Every transmitter needs a place for its name, range and serial number, readable from the side once it is installed.

The place is a turned steel collar, 48 mm in diameter and 10 mm high, with both edges chamfered by 0.3 mm. A cover sits directly above it. The marking has to stay on for years at 0 to 60 °C and through bake-outs at 70 °C, with splashing water and an occasional wipe with alcohol. It is put on by hand as the last step, and the steel must not be heated or machined by then. There is no load on it. 2,000 a year.

A self-adhesive strip goes on last without heat or tools. Polyester film stands water and alcohol far better than paper, and at 0.1 mm thick it follows the collar's curve without lifting. With an acrylic adhesive it also stands the 70 °C of a bake-out.

The flat part of the collar is 9.4 mm high between its chamfers. The strip is 8 mm high, which leaves 0.7 mm at each edge: it may drift 1.4 mm over its whole length, about 0.55°, which a hand can keep to by following the collar's edge. A 9 mm strip would leave only 0.2 mm at each edge and could drift only 0.4 mm, about 0.16°. A hand can't be relied on to lay it that straight, so an end could hang over a chamfer where a cloth could catch it.

It runs 345° round, about 145 mm long, so there is plenty of room for text. The remaining 15° leaves a gap of about 6 mm between the ends. They can't overlap if the strip goes on slightly askew, and an overlap is where film starts to peel.

A plain rectangle like this is die-cut from the roll and delivered on its liner.

CAD program (build123d, mm):

```python
"""Label."""

from build123d import *

COLLAR_D = 48
LABEL_H = 8
LABEL_T = 0.1
LABEL_ARC = 345

with BuildPart() as label:
    with BuildSketch(Plane.XZ):
        with Locations(((COLLAR_D + LABEL_T) / 2, 0)):
            Rectangle(LABEL_T, LABEL_H)
    revolve(axis=Axis.Z, revolution_arc=LABEL_ARC)

result = label.part
```
